Design the floor of a plug-in switch module, 2,000 a year. It slides on its underside, so nothing may stand below it. Datum: underside z = 0, centreline x = 0, y rearward from the module's face.

- Chassis guides start at y = 31; an ejector sweeps below floor level ahead of that.
- The cover's walls are 196 mm apart inside. Its M3 screws enter from both sides at y = 60 and 255, z = 11.
- The circuit board's underside is at z = 5, its rear edge at y = 278.5, and parts hang to z = 1.75. It is 189 mm wide, with an ear to x = 97.3 between y = 119 and 139.
- Board supports, M3, at (80, 45), (5, 45), (−40, 45), (−88, 45), (−60, 129), (93, 129), (18, 205), (−76, 205), (−89, 269.5), (−38.3, 269.5), (89.9, 269.5).
- The faceplate's lip screws down at y = 36, x = −80, −32, 16, 64.
- The ejector plate screws down at (76, 36), (89, 36), (89, 50), and brings 322 N along y at x = 97.5.

The tray is a low channel in 1 mm galvanised steel, punched on a turret and bent on a brake. One sheet gives the sliding floor and the side walls, and needs no later coating.

It is 195.6 mm wide, which leaves 0.2 mm a side inside the cover. The walls rise to 17 mm, enough to carry clinch nuts at z = 11. They stop between y = 118 and 140, where the board's ear passes, with 2 mm reliefs beside the bends.

Eleven 4.2 mm holes take clinched standoffs for the board, and four more in the walls take the nuts. The hole at (93, 129) is 4.8 mm from the floor's edge, 1.2 mm short of the 6 mm that makers ask for an M3 standoff. With the edge free, the sheet can bulge into the 0.2 mm gap to the cover, and the standoff holds less well. The board fixes the hole, and even a floor that touched the cover would leave only 5 mm. So a stop in the press tool bears on this edge while the standoff is pressed in, which is the makers' condition for a hole nearer the edge. It keeps the edge straight, so that the metal flows into the standoff's groove, and it has 18 mm of free edge to bear on between the walls' reliefs. The seven screws from below sit in 120 degree countersinks. From 5.9 to 3.4 mm diameter these are 0.72 mm deep, so thin flat heads finish flush within the sheet.

The ejector's 322 N acts 12.8 mm beside the centre of its three screws. The worst one carries about 240 N in shear, little for an M3 screw.

The model, in CadQuery:

```python
"""Tray."""

import cadquery as cq

T, R = 1, 1  # sheet and inside bend radius
WIDTH = 198
DEPTH = 280
CLEAR = 3.4
CLINCH = 4.2
SINK_D, SINK_CONE = 5.9, 120  # countersinks for thin flat heads
RELIEF = 2
FACE_SCREWS = [(x, 36) for x in (-80, -32, 16, 64)]
TRAY_W, TRAY_Y, TRAY_H = WIDTH - 2 * T - 0.4, 31, 17
TRAY_WALLS = [(TRAY_Y, 118), (140, 272)]
SIDE_SCREWS = [(60, 11), (255, 11)]  # y, z
POSTS = [(-60, 129), (93, 129)]  # a stop holds the floor's edge while the second is clinched
HOOD_X = (-33.3, 84.9)
HOOD_SCREWS = [(HOOD_X[0] - 5, 269.5), (HOOD_X[1] + 5, 269.5)]
BOARD_SCREWS = [(80, 45), (5, 45), (-40, 45), (-88, 45), (18, 205), (-89, 269.5)]
FLASH_SCREW = (-76, 205)
STANDOFFS = [*BOARD_SCREWS, FLASH_SCREW, *HOOD_SCREWS, *POSTS]
DOUBLER_SCREWS = [(76, 36), (89, 36), (89, 50)]


def block(width, span, z, height):
    """A box centred on x, over a span of y, standing on z."""
    return cq.Workplane("XY", origin=(0, span[0], z)).box(
        width, span[1] - span[0], height, centered=(True, False, False)
    )


def folded(span):
    """The floor and both side walls over a span of y, with their bends."""
    outside = block(TRAY_W, span, 0, TRAY_H).edges("|Y and <Z").fillet(R + T)
    inside = block(TRAY_W - 2 * T, span, T, TRAY_H - T).edges("|Y and <Z").fillet(R)
    return outside.cut(inside)


tray = block(TRAY_W - 6, (TRAY_Y, DEPTH), 0, T)
for span in TRAY_WALLS:
    tray = tray.union(folded(span))
for span in [(TRAY_WALLS[0][1] + RELIEF, TRAY_WALLS[1][0] - RELIEF), (TRAY_WALLS[1][1] + RELIEF, DEPTH)]:
    tray = tray.union(block(TRAY_W, span, 0, T))

# clinch holes, through both side walls and through the floor
tray = (
    tray.copyWorkplane(cq.Workplane("YZ", origin=(TRAY_W / 2, 0, 0)))
    .pushPoints(SIDE_SCREWS)
    .hole(CLINCH)
)
tray = (
    tray.copyWorkplane(cq.Workplane("XY", origin=(0, 0, T)))
    .pushPoints(STANDOFFS)
    .hole(CLINCH, T)
)

# countersunk from below; YX faces down and takes y first
tray = (
    tray.copyWorkplane(cq.Workplane("YX"))
    .pushPoints([(y, x) for x, y in FACE_SCREWS + DOUBLER_SCREWS])
    .cskHole(CLEAR, SINK_D, SINK_CONE, T)
)

result = tray
```
